- Keeps fingers and splashes off the motors, belt and controller of a bench dispenser.
- Datum: deck top, rear left corner seen from behind; x right, y forward, z up. Deck 345 x 335 mm.
- Inside: bulkhead at x 157–159, z 87 high back to front as far as y 184, then falling to z 31 at y 332.
- Keep free: keypad x 5–131, y 212–330; swinging arm from x 191.5; its 6.35 mm hinge rod, which ends at x 188.25, y 10.5, z 28.2.
- M3 fixings: posts ending at x 182, y 23/157.5, z 79; an angle with its face at x 4.5, leaning 1° inward, y 45/165, z 17. These bent parts scatter by some tenths.
- A slider passes under the right wall: neck up to z 7, y 52–267, with a gap for the wall at x 182–194.5.
- A 36 mm crank at y 148.5, z 52.7 ends at x 189; the cover lifts straight off past it.
- Warm air must escape. 400 a year, tooling over three years.

The cover must fill an L-shaped space and leave the keypad open. One moulding in ABS does this, with a 3 mm wall, 1° draft and paint. The tool's cost is spread over 1,200 covers in three years.

- **Form:** the main box ends at y 209. Beside the keypad only a nose 53.5 mm wide runs on, and it falls from z 95 to 35 as the bulkhead does. The inside clears the bulkhead's top by 5 mm.
- **Right wall:** it stops 9.5 mm above the deck, 2.5 mm over the slider's neck. An arch of 19 mm radius clears the crank by 1 mm and is open downward, so the cover lifts off. Alone, the arch leaves a hole under the crank, about 40 mm wide and 25 mm high above the slot. Fingers and splashes could reach the belt, which runs 13 mm behind the wall. The moulding can't close this hole, as the crank stands out through the wall and would stop the cover from lifting.
- **Plate under the crank:** the designer of the sheet-metal parts is asked for a 1.5 mm aluminium plate on the wall's outside, and the cover isn't to be used without it. It spans y 118.5–178.5 and z 9.5–52.7, and is hollowed to a 19 mm radius round the crank. Two M3 x 8 button-head screws at y 123.5/173.5, z 30 hold it to nuts bonded inside the wall. They pass through 3.4 mm holes in plate and wall; a side core forms those in the wall. The heads end at x 190.6, 0.9 mm short of the arm. The plate comes off before the cover.
- **Fixings:** 3.7 mm holes take up the scatter of the bent parts. At the posts, 7.5 mm recesses sink the screw heads. Side cores form these holes.
- **Vents:** six 4 mm slots wrap the top rear edge, where warm air gathers.

Three shallow grooves run along the top.

CAD program (FreeCAD, mm):

```python
"""Cover."""

import math
import FreeCAD as App
import Part
from FreeCAD import Vector

SHEET, BRACKET = 1.5, 2
BASE_D = 335
BASE_H = 45.5
FOOT_H = 8
DECK = FOOT_H + SHEET + BASE_H
COVER_X0, COVER_X1, COVER_Y0, COVER_H, COVER_R, WALL, DRAFT = 1.5, 188, -4, 95, 1, 3, 1
BROW_Y, FACE_Y, FACE_H = 184, 209, 54
NOSE_X, NOSE_Y, NOSE_H, NOSE_BLEND = 134.5, 339, 35, (200, 93.7)
GROOVE_X, GROOVE_PITCH, GROOVE_W, GROOVE_DEPTH = 68, 58, 3, 0.7
VENT_STEPS, VENT_W, VENT_Y, VENT_Z = (10, 21, 32), 4, 10, 68
SLOT_H, ARCH_R = 9.5, 19
SIDE_HOLES, SIDE_HOLE_Z, SIDE_HOLE_D, SIDE_SEAT = (23, 157.5), 79, 7.5, 1.6
LEFT_HOLES, LEFT_HOLE_Z, COVER_CLEAR = (45, 165), 17, 3.7  # wide holes take up the scatter of the bent parts
GUARD_HOLES, GUARD_HOLE_Z, GUARD_CLEAR = (123.5, 173.5), 30, 3.4  # for the plate that closes the arch under the crank
LEAN = math.tan(math.radians(DRAFT))
ROD_D = 6.35
POST_H = 25
HINGE_Z = DECK + POST_H + ROD_D / 2
ARM_TOP = 17
WEB_X = 157
COVER_STANDOFF = 23
PAD_X = WEB_X + BRACKET + COVER_STANDOFF
ANGLE_X = COVER_X0 + WALL
THROW = 14
ROLLER_R = 5
CRANK_Y = 148.5
ROLLER_H = ARM_TOP - SHEET - ROLLER_R
CRANK_Z = HINGE_Z + ROLLER_H + THROW  # the arm lies level with the roller at its lowest
X, Y = Vector(1, 0, 0), Vector(0, 1, 0)
SIDES = (-1, 1)


def span(x0, x1, y0, y1, z, height, lean):
    """A block on a rectangle by its edges, whose sides lean inward by lean per mm of height."""
    d = height * lean
    block = Part.makeWedge(x0, 0, -y1, -y1 + d, x0 + d, x1, height, -y0, -y0 - d, x1 - d)
    block.rotate(Vector(0, 0, 0), X, 90)  # the wedge rises along y
    block.translate(Vector(0, 0, z))
    return block


def side_polygon(points, x=0):
    """A polyline through (y, z) points, seen from the side."""
    return Part.makePolygon([Vector(x, y, z) for y, z in points])


def tangent_arc(start, end, tangent):
    """The arc that leaves start along tangent, and its direction at the end."""
    chord = end - start
    along = chord * (1 / chord.Length)
    cosine = tangent.dot(along)
    middle = start + (tangent + along) * (chord.Length / 2 / (1 + cosine))
    return Part.Arc(start, middle, end).toShape(), along * (2 * cosine) - tangent


def cover_body(inset):
    """The cover's outer form, or with the wall as inset the room inside it."""
    box_side = side_polygon([(-20, -20), (FACE_Y + 24, -20), (FACE_Y + 24, 2 * FACE_H - COVER_H),
                             (BROW_Y, COVER_H), (-20, COVER_H), (-20, -20)])

    brow, joint, tip = Vector(0, BROW_Y, COVER_H), Vector(0, *NOSE_BLEND), Vector(0, NOSE_Y, NOSE_H)
    blend, tangent = tangent_arc(brow, joint, Y)
    nose, _ = tangent_arc(joint, tip, tangent)
    rest = side_polygon([(NOSE_Y, NOSE_H), (NOSE_Y + 20, -20), (-20, -20), (-20, COVER_H), (BROW_Y, COVER_H)])
    nose_side = Part.Wire([blend, nose] + rest.Edges)

    parts = []
    for side, x0, y1 in ((box_side, COVER_X0, FACE_Y), (nose_side, NOSE_X, NOSE_Y)):
        block = span(x0 + inset, COVER_X1 - inset, COVER_Y0 + inset, y1 - inset, 0, COVER_H + 1, LEAN)
        profile = Part.Face(side)
        if inset:
            profile = profile.makeOffset2D(-inset)
        parts.append(block.common(profile.extrude(X * (COVER_X1 + 1))))
    body = parts[0].fuse(parts[1]).removeSplitter()

    left, *_, right = sorted(body.Faces, key=lambda face: face.CenterOfMass.x)
    rear = min(body.Faces, key=lambda face: face.CenterOfMass.y)
    wall_edges = left.Edges + right.Edges + rear.Edges
    edges = [edge for edge in body.Edges
             if edge.CenterOfMass.z > 1 and any(edge.isSame(other) for other in wall_edges)]
    return body.makeFillet(COVER_R, edges)


def cover_opening():
    """The slot that the slider reaches through, and the arch round the crank."""
    top = CRANK_Z - DECK
    x = COVER_X1 + 1
    slot = side_polygon([(0, 0), (BASE_D, 0), (BASE_D - 3, SLOT_H), (3, SLOT_H), (0, 0)], x)
    # open downward, so that the cover lifts off
    legs = side_polygon([(CRANK_Y - ARCH_R, top), (CRANK_Y - ARCH_R - 2, 0),
                         (CRANK_Y + ARCH_R + 2, 0), (CRANK_Y + ARCH_R, top)], x)
    crown = Part.Arc(Vector(x, CRANK_Y + ARCH_R, top), Vector(x, CRANK_Y, top + ARCH_R),
                     Vector(x, CRANK_Y - ARCH_R, top)).toShape()
    arch = Part.Wire(legs.Edges + [crown])
    depth = X * (-2 * WALL)
    return Part.Face(slot).extrude(depth).fuse(Part.Face(arch).extrude(depth)).removeSplitter()


def cover_screw_holes(side):
    pins = []
    if side > 0:
        for y in SIDE_HOLES:
            seat = Vector(PAD_X + SIDE_SEAT, y, SIDE_HOLE_Z)
            pins.append(Part.makeCylinder(SIDE_HOLE_D / 2, 8, seat, X))
            pins.append(Part.makeCylinder(COVER_CLEAR / 2, 3, seat, -X))
        for y in GUARD_HOLES:
            pins.append(Part.makeCylinder(GUARD_CLEAR / 2, 8, Vector(COVER_X1 - WALL - 2, y, GUARD_HOLE_Z), X))
    else:
        for y in LEFT_HOLES:
            pins.append(Part.makeCylinder(COVER_CLEAR / 2, 8, Vector(ANGLE_X + 1, y, LEFT_HOLE_Z), -X))
    return pins


cover = cover_body(0).cut(cover_body(WALL))

# pads behind the side holes
for y in SIDE_HOLES:
    pad = span(PAD_X + 6 * LEAN, COVER_X1 - WALL, y - 6, y + 6, SIDE_HOLE_Z - 6, COVER_H - SIDE_HOLE_Z + 4, -LEAN)
    cover = cover.fuse(pad)
cover = cover.removeSplitter()

# three grooves along the top
wide = (GROOVE_W + GROOVE_DEPTH) / 2
narrow = wide - 2 * GROOVE_DEPTH / math.tan(math.radians(60))
low, high = COVER_H - GROOVE_DEPTH, COVER_H + GROOVE_DEPTH
for x in (GROOVE_X - GROOVE_PITCH, GROOVE_X, GROOVE_X + GROOVE_PITCH):
    corners = [(x - narrow, low), (x + narrow, low), (x + wide, high), (x - wide, high), (x - narrow, low)]
    groove = Part.Face(Part.makePolygon([Vector(px, COVER_Y0, pz) for px, pz in corners]))
    cover = cover.cut(groove.extrude(Y * FACE_Y))

# six vents round the rear edge
for x in [GROOVE_X + side * step for side in SIDES for step in VENT_STEPS]:
    vent = span(x - VENT_W / 2, x + VENT_W / 2, COVER_Y0, VENT_Y, VENT_Z, COVER_H - VENT_Z + 1, -LEAN)
    cover = cover.cut(vent)

cover = cover.cut(cover_opening())
for side in SIDES:
    for pin in cover_screw_holes(side):
        cover = cover.cut(pin)

result = cover
Part.show(result)
```
